- Backing that ties an air actuator to the thumb of a therapy glove, from the back of the hand over the first joint.
- Datum: in the actuator's first mount, which is 15 long, 3 behind its face toward the thumb's tip; y toward that tip, in mm.
- Actuator feet, 20 wide, sewn on at y 0, 19, 38 and 57. The first has a box stitch, 7 wide, from y −8.5 to 1.5, and a cross tack at y 6.5; the others one cross tack, 7 wide.
- Thrust at the first foot: up to 24 N along y.
- Glove wrap: lies beneath; the first three feet and the edges are sewn through to it.
- Thumb pocket: 26 wide, sewn on from y 57.
- Next backing piece: butted at y 69.5, 27 wide.
- Joint: creases at y 47.5 and closes 55°, which lengthens the back by about 10 mm.
- Worn against damp skin; 20,000 a year.

The strip must hold the actuator's feet yet grow by 10 mm over the joint, so it is a stretch fabric: neoprene laminate, 1.5 mm thick, faced with elastane jersey. It gives 30% at 0.4 N per mm of width. From the third foot to the end some 28 mm lie free between the tacks. They stretch about 35%, at roughly 12 N.

On the hand the strip is 20 mm wide, as the feet are. That leaves 6.5 mm of cloth on each side of the box stitch, so the loaded seam doesn't tear out at the edge. The tail runs to y −18, 9.5 mm behind the stitch, with 4 mm corner radii.

From y 31.5 the strip widens, reaching 27 mm at y 50.5. It is at full width before the pocket begins and leaves 0.5 mm a side for the edge seam. The blank is flat and is die-cut in one stroke.

CAD program (build123d, mm):

```python
"""Thumb strip. From its tail behind the base mount over the knuckle. Its edges and its first feet are sewn down to the wrap."""

from build123d import *

MOUNT_T = 6
BELLOWS_L = 13
PITCH = MOUNT_T + BELLOWS_L
BACK_Z = 14  # the mounts' feet above the middle of the hand
FINGER_JOINTS = {"MCP": (3, 60), "PIP": (5, 65), "DIP": (7, 55)}
FINGERS = {
    "Thumb": dict(base=((50, 45, -5), 66, 21, -42), groups=5, mouth=57, hinges={"MCP": (3, 55), "IP": (5, 55)}),
    "Index": dict(base=((42, 78, BACK_Z), 0, 0, -2), groups=7, mouth=77, hinges=FINGER_JOINTS),
    "Middle": dict(base=((20, 79, BACK_Z), 0, 0, 3), groups=7, mouth=77, hinges=FINGER_JOINTS),
    "Ring": dict(base=((-2, 73, BACK_Z), 0, 0, 11), groups=7, mouth=77, hinges=FINGER_JOINTS),
    "Little": dict(base=((-28, 66, 12), -10, -2, 20), groups=6, mouth=70, hinges={"MCP": (3, 60), "PIP": (5, 65), "DIP": (6, 55)}),
}
CLOTH = 1.5
STRIP_W, SEAM = 20, 0.5  # a finger strip on the back of the hand; how far the overedge seam stands out
POCKET, SMALL_POCKET = (26, 18), (23, 16)  # width, depth
ALLOWANCE, STRIP_TAIL, TAIL_R = 6.5, 18, 4  # cloth beside a loaded seam; a strip's end behind its first mount
HELD_FEET = 3  # so many feet of each finger are sewn through the strip into the wrap or the knuckle panel


def hinge_groups(finger):
    return [group for group, _ in FINGERS[finger]["hinges"].values()]


def pocket_size(finger):
    return SMALL_POCKET if finger == "Little" else POCKET


def back_w(finger):
    return pocket_size(finger)[0] + 2 * SEAM


def back_seams(finger):
    """The first mount on each further length of a finger's back; the lengths are butted and zigzagged together an allowance behind it."""
    return [group - 1 for group in hinge_groups(finger)[1:]]


def strip_flare(finger):
    """Where a strip begins to widen, and where it is as wide as the pocket."""
    full = min(HELD_FEET * PITCH, FINGERS[finger]["mouth"] - ALLOWANCE)
    return full - PITCH, full


finger = "Thumb"

(narrow, full), end = strip_flare(finger), back_seams(finger)[0] * PITCH - ALLOWANCE
side = [(STRIP_W / 2, -STRIP_TAIL), (STRIP_W / 2, narrow), (back_w(finger) / 2, full), (back_w(finger) / 2, end)]
with BuildPart() as strip:
    with BuildSketch() as outline:
        Polygon(*side, *((-x, y) for x, y in side[::-1]), align=None)
        fillet(outline.vertices().group_by(Axis.Y)[0], TAIL_R)
    extrude(amount=-CLOTH)

result = strip.part
```
